The cap closes the encoder at the rear of a servo motor, against dust but not jets of water. It comes off for service.

Measure from its seat, which is four small stops on a cast base. The base is a 76 mm square with its corners cut at 92 mm diameter. Between the stops lies a soft gasket of the same outline with a 68.6 mm bore. A 68.4 mm ring on the base stands up 1.5 mm and centres the cap. Four M3 screws with 5.6 mm washers sit at radius 41 mm, at 52.5° and every 90°.

Inside are a 67 mm board, whose top lies at 20.1 mm, and a 14 mm hub that turns at 4,000 rpm and ends at 26.5 mm. Twenty loose wires, 0.7 mm thick, loop round it up to 36 mm high and must never touch it. Their 8.4 mm cable leaves sideways at 30 mm, at −23°, through a grommet for a 12.5 mm hole in a 3 mm wall.

Air inside: 85 °C. Room: 57 mm high. 6,000 a year.

PBT with 30% glass stays stiff at 85 °C, and moulding gives the whole cap in one shot, with a slide for the cable's hole.

It is a round pot on a square flange. The wall is 3 mm, as the grommet asks, and drafted by 0.7°. The pot starts at 75 mm diameter, so its mouth slips over the base's ring with about 0.3 mm all round. At 40.3 mm high it leaves 37.3 mm inside, just over the wires' loop.

The wires are kept off the hub by a collar that hangs from the crown. Its bore is 17 mm, with 1.5 mm of air round the hub, and it comes down to 20.6 mm; the 0.5 mm left above the board is less than a wire's thickness. A collar that overlaps only the hub's end, by 1.5 mm, is too short: between collar and board 4.9 mm of the hub stays bare, and a loose wire can slip in there and rub through. The board's designer is asked to keep a 22 mm circle round the hub free of parts, to make room for the collar. When the cap goes on, the wires must lie outside the collar, or it pinches them against the board.

The flange is 4 mm thick and has a raised pad under each washer. Eight ribs, 2.2 mm thick, tie it to the pot and stiffen it against the gasket's push.

CAD program (FreeCAD, mm):

```python
"""Cap."""

import math
import FreeCAD as App
import Part
from FreeCAD import Vector

LEAD_IN = 0.5
CLEAR = {3: 3.4, 4: 4.5}
HOUSING_L = 16.5
FRONT_AT, FRONT_L = HOUSING_L, 20
STACK_AT, SHEET_T, SHEETS = FRONT_AT + FRONT_L, 0.5, 30
STACK_L = SHEET_T * SHEETS
REAR_AT = STACK_AT + STACK_L
REAR_L = 19
CODER_TURN = 23
CODER_W, CODER_CORNER_D = 76, 92
CORNER_SCREW_R = 41
CAP_SCREW_ANGLE = 52.5
ADAPTER_AT = REAR_AT + REAR_L
ADAPTER_L = 15.5
BASE_AT, BASE_T = ADAPTER_AT + ADAPTER_L, 5.5
GASKET_SQUEEZED = 1
CAP_AT, CAP_L, CAP_D, CAP_WALL, CAP_DRAFT, CAP_EDGE = BASE_AT + BASE_T + GASKET_SQUEEZED, 40.3, 75, 3, 0.7, 2.2
CAP_FLANGE_T, CAP_PAD_D, CAP_PAD_H = 4, 9, 2
RIB_T, RIB_L, RIB_R, RIB_SPREAD, RIB_TIP = 2.2, 11.5, 42.3, 17, 0.4
GUARD_BORE, GUARD_WALL, GUARD_L = 17, 1.8, 16.7  # a collar in the crown keeps the wires off the turning hub; it ends 0.5 above the board
CABLE_HOLE = 12.5
CABLE_AT = 122.5

ORIGIN, Z_AXIS = Vector(0, 0, 0), Vector(0, 0, 1)


def polar(r, angle, z=0):
    return Vector(r * math.cos(math.radians(angle)), r * math.sin(math.radians(angle)), z)


def lean(depth, angle):
    """How far a drafted wall moves over that depth."""
    return depth * math.tan(math.radians(angle))


def section(*corners):
    """A half section about the z axis, from (r, z) corners; a third number rounds that corner."""
    points = [Vector(corner[0], 0, corner[1]) for corner in corners]
    ends, arcs = [], []
    for i, corner in enumerate(corners):
        point = points[i]
        if len(corner) == 2:
            ends.append((point, point))
            arcs.append(None)
            continue
        radius = corner[2]
        back = (points[i - 1] - point).normalize()
        ahead = (points[(i + 1) % len(points)] - point).normalize()
        half = back.getAngle(ahead) / 2
        reach = radius / math.tan(half)
        start, end = point + back * reach, point + ahead * reach
        middle = point + (back + ahead).normalize() * (radius / math.sin(half) - radius)
        ends.append((start, end))
        arcs.append(Part.Arc(start, middle, end).toShape())
    edges = []
    for i, arc in enumerate(arcs):
        edges.append(Part.LineSegment(ends[i - 1][1], ends[i][0]).toShape())
        if arc:
            edges.append(arc)
    return Part.Face(Part.Wire(edges))


def turned(*corners):
    return section(*corners).revolve(ORIGIN, Z_AXIS, 360)


def cut_square(width, corner_d, z=0, inset=0):
    """A square with its corners cut by a circle, moved inward by the inset."""
    half, big, small = width / 2 - inset, corner_d / 2 - inset, 1.5 - inset
    centre_r = big - small
    a = math.degrees(math.acos((half - small) / centre_r))

    def arc(centre, r, start, end):
        return Part.Arc(*[centre + polar(r, angle) for angle in (start, (start + end) / 2, end)]).toShape()

    edges = []
    for turn in (0, 90, 180, 270):
        edges += [
            Part.LineSegment(polar(centre_r, turn - a, z) + polar(small, turn),
                             polar(centre_r, turn + a, z) + polar(small, turn)).toShape(),
            arc(polar(centre_r, turn + a, z), small, turn, turn + a),
            arc(Vector(0, 0, z), big, turn + a, turn + 90 - a),
            arc(polar(centre_r, turn + 90 - a, z), small, turn + 90 - a, turn + 90),
        ]
    return Part.Wire(edges)


def rectangle(x1, x2, y, z):
    return Part.makePolygon([Vector(x1, -y, z), Vector(x2, -y, z), Vector(x2, y, z), Vector(x1, y, z), Vector(x1, -y, z)])


def cap_radius(z):
    return CAP_D / 2 - lean(z - CAP_FLANGE_T, CAP_DRAFT)


flange = Part.makeLoft([cut_square(CODER_W + 0.1, CODER_CORNER_D + 0.1),
                        cut_square(CODER_W + 0.1, CODER_CORNER_D + 0.1, CAP_FLANGE_T, lean(CAP_FLANGE_T, CAP_DRAFT))], True, True)
flange = flange.makeFillet(0.3, [e for e in flange.Edges if e.CenterOfMass.z > CAP_FLANGE_T - 0.001])
dome = turned((0, CAP_FLANGE_T), (CAP_D / 2, CAP_FLANGE_T), (cap_radius(CAP_L), CAP_L, CAP_EDGE), (0, CAP_L))

pad = turned((0, CAP_FLANGE_T), (CAP_PAD_D / 2, CAP_FLANGE_T), (CAP_PAD_D / 2 - 0.1, CAP_FLANGE_T + CAP_PAD_H, 0.8),
             (0, CAP_FLANGE_T + CAP_PAD_H))
screws = [polar(CORNER_SCREW_R, CAP_SCREW_ANGLE + turn) for turn in (0, 90, 180, 270)]
pads = [pad.translated(screw) for screw in screws]

root, top = CAP_D / 2 - 1, CAP_FLANGE_T + RIB_L
draft = lean(RIB_L + 1, CAP_DRAFT)
rib = Part.makeLoft([rectangle(root - 1, RIB_R + 1, RIB_T / 2, CAP_FLANGE_T),
                     rectangle(root - 1 + draft, RIB_R + 1 - draft, RIB_T / 2 - draft, top + 1)], True, True)
side_view = section((root, CAP_FLANGE_T), (RIB_R, CAP_FLANGE_T), (cap_radius(top) + RIB_TIP, top), (root, top))
side_view.translate(Vector(0, -RIB_T, 0))
rib = rib.common(side_view.extrude(Vector(0, 2 * RIB_T, 0)))
ribs = [rib.rotated(ORIGIN, Z_AXIS, 45 + side * RIB_SPREAD + turn) for side in (-1, 1) for turn in (0, 90, 180, 270)]

cap = flange.fuse(dome).removeSplitter()
cap = cap.multiFuse(pads + ribs).removeSplitter()

inside = CAP_L - CAP_WALL
cap = cap.cut(turned((0, 0), (cap_radius(0) - CAP_WALL + LEAD_IN, 0), (cap_radius(LEAD_IN) - CAP_WALL, LEAD_IN),
                     (cap_radius(inside) - CAP_WALL, inside, 1), (0, inside)))

bore, skin, slope = GUARD_BORE / 2, GUARD_BORE / 2 + GUARD_WALL, lean(GUARD_L, CAP_DRAFT)
guard = turned((bore - 1, inside + 1), (bore - 1, inside), (bore, inside, 0.5), (bore + slope, inside - GUARD_L, 0.5),
               (skin - slope, inside - GUARD_L, 0.5), (skin, inside, 0.5), (skin + 1, inside), (skin + 1, inside + 1))
cap = cap.fuse(guard).removeSplitter()

holes = [Part.makeCylinder(CLEAR[3] / 2, CAP_L, screw) for screw in screws]
holes.append(Part.makeCylinder(CABLE_HOLE / 2, 2 * CAP_WALL, polar(CAP_D / 2, -CODER_TURN, CABLE_AT - CAP_AT), polar(-1, -CODER_TURN)))
cap = cap.cut(holes)

result = cap.removeSplitter()
Part.show(result)
```
